- Carries a bell-shaped wheel and drives the next wheel of a servo. Datum: underside of the bell's web, on the axis.
- Bell: web from z 0 to 1.4, fitted from below; brings 0.15 N·m at stall, 1,190 rpm.
- Driven wheel: module 0.3, 45 teeth, 20°, shift −0.45, 8.25 mm away, z 1.7 to 3.7.
- Bronze bushes, bore 2.03 mm and 1.5 mm deep: the lower one opens upward at z −0.15, the upper one downward at z 4.0.
- Mesh forces at stall: 95 N at z 2.7, and 23 N the other way at z −2.9.
- Greased, −30 to +60 °C. 1,500 per year.

At 8.25 mm the 45-tooth wheel wants a 10-tooth pinion. Its root circle is only 2.5 mm, too small for a bore on a 2 mm pin, so the pinion is cut on its own axle.

The 2 mm journals are 1.4 mm long. The upper one takes about 73 N over roughly 1.05 mm of contact, some 35 MPa, so both are hardened and ground. Collars of 2.4 mm, within the tooth roots, take the thrust and leave 0.15 mm of float.

A shift of +0.45 avoids undercut at 10 teeth. Over the first 1.4 mm the teeth are turned down to 3.3 mm. This stub keys into the bell's web, and the full teeth above, 3.78 mm across, form the shoulder that it seats against.

The steel is 16MnCr5, turned, hobbed in one pass along stub and teeth, and case-hardened all over.

The model, in FreeCAD:

```python
"""Second pinion."""

import math
import FreeCAD as App
import Part
from FreeCAD import Vector

SMALL_LEAD_IN = 0.15
FINE = 0.3
PRESSURE_ANGLE = 20
FINE_SHIFT = 0.45
SECOND_PINION = (FINE, 10, FINE_SHIFT)
THINNING, TOPPING = 0.015, 0.15  # off each tooth for backlash, mm; off a pinion's tips, modules
SECOND_STUB_D = 3.3
DECK = 13.6
FIRST_W, SECOND_W, THIRD_W, OUTPUT_W = 0.8, 1.0, 2.0, 3.5  # face widths
GEAR_GAP = 0.3
PIN_D = 2
BELL_WEB = 1.4
SECOND_COLLAR_D = 2.4
COLLAR_T, FOOT_T, JOURNAL_L = 0.15, 0.2, 1.4  # a collar; the one on which the first gear stands; the second pinion's journals
FIRST_Z = DECK + FOOT_T
SECOND_Z = FIRST_Z + FIRST_W + GEAR_GAP
OUTPUT_Z = SECOND_Z + SECOND_W + GEAR_GAP
BELL_TOP = OUTPUT_Z + OUTPUT_W
THIRD_Z = BELL_TOP + GEAR_GAP
STUB_Z = BELL_TOP - BELL_WEB
SECOND_PINION_L = THIRD_Z + THIRD_W - STUB_Z


def turned(*profile):
    """A body of revolution about z, from (diameter, z) corners."""
    points = [Vector(d / 2, 0, z) for d, z in profile]
    face = Part.Face(Part.makePolygon(points + points[:1]))
    return face.revolve(Vector(0, 0, 0), Vector(0, 0, 1), 360)


def tip_diameter(gear):
    module, teeth, shift = gear
    return round(module * (teeth + 2 + 2 * shift - 2 * TOPPING * (shift > 0)), 2)


def flank(gear, thinning, out_to, steps=4):
    """(radius, half angle of the tooth) along an involute flank, from the root circle outward."""
    module, teeth, shift = gear
    angle, pitch = math.radians(PRESSURE_ANGLE), module * teeth / 2
    base, root = pitch * math.cos(angle), pitch - module * (1.25 - shift)
    involute = lambda a: math.tan(a) - a
    at_base = (module * (math.pi / 2 + 2 * shift * math.tan(angle)) - thinning) / (2 * pitch) + involute(angle)
    start = max(base, root)
    radii = [start + (out_to - start) * (k / steps) ** 1.5 for k in range(steps + 1)]
    points = [(r, at_base - involute(math.acos(min(1, base / r)))) for r in radii]
    return ([(root, at_base)] if root < base - 0.02 else []) + points


def spline(points):
    curve = Part.BSplineCurve()
    curve.interpolate(points)
    return curve.toShape()


def tooth_gap(gear, thinning=THINNING):
    """The outline of the gap between two teeth, centred on +x."""
    teeth, outside = gear[1], tip_diameter(gear) / 2
    side = [Vector(r * math.cos(math.pi / teeth - half), r * math.sin(math.pi / teeth - half), 0) for r, half in flank(gear, thinning, outside + 0.02)]
    other = [Vector(p.x, -p.y, 0) for p in side]
    mouth = Part.makePolygon([side[-1], Vector(outside + 0.3, 0, 0), other[-1]])
    root = Part.makePolygon(other[-5::-1] + side[:-4])
    return Part.Face(Part.Wire([spline(side[-5:])] + mouth.Edges + [spline(other[-5:])] + root.Edges))


def pinion(gear, length, blank):
    """Teeth hobbed along the whole length of a turned blank, with a tooth on +x."""
    teeth, axis = gear[1], Vector(0, 0, 1)
    gap = tooth_gap(gear).extrude(Vector(0, 0, length))
    gaps = [gap.rotated(Vector(0, 0, 0), axis, (k + 0.5) * 360 / teeth) for k in range(teeth)]
    # the blank's seam lies in a gap, so that no tooth is split by it
    body = turned(*blank).rotated(Vector(0, 0, 0), axis, 180 / teeth)
    return body.cut(gaps)


tip, low, high = tip_diameter(SECOND_PINION), -COLLAR_T, SECOND_PINION_L + COLLAR_T
teeth = pinion(SECOND_PINION, SECOND_PINION_L, [(0, 0), (SECOND_STUB_D - 2 * SMALL_LEAD_IN, 0), (SECOND_STUB_D, SMALL_LEAD_IN), (SECOND_STUB_D, BELL_WEB), (tip, BELL_WEB), (tip, SECOND_PINION_L), (0, SECOND_PINION_L)])
arbor = turned((0, low - JOURNAL_L), (PIN_D - 2 * SMALL_LEAD_IN, low - JOURNAL_L), (PIN_D, low - JOURNAL_L + SMALL_LEAD_IN), (PIN_D, low), (SECOND_COLLAR_D, low),
               (SECOND_COLLAR_D, high), (PIN_D, high), (PIN_D, high + JOURNAL_L - SMALL_LEAD_IN), (PIN_D - 2 * SMALL_LEAD_IN, high + JOURNAL_L), (0, high + JOURNAL_L))

result = teeth.fuse(arbor).removeSplitter()
Part.show(result)
```
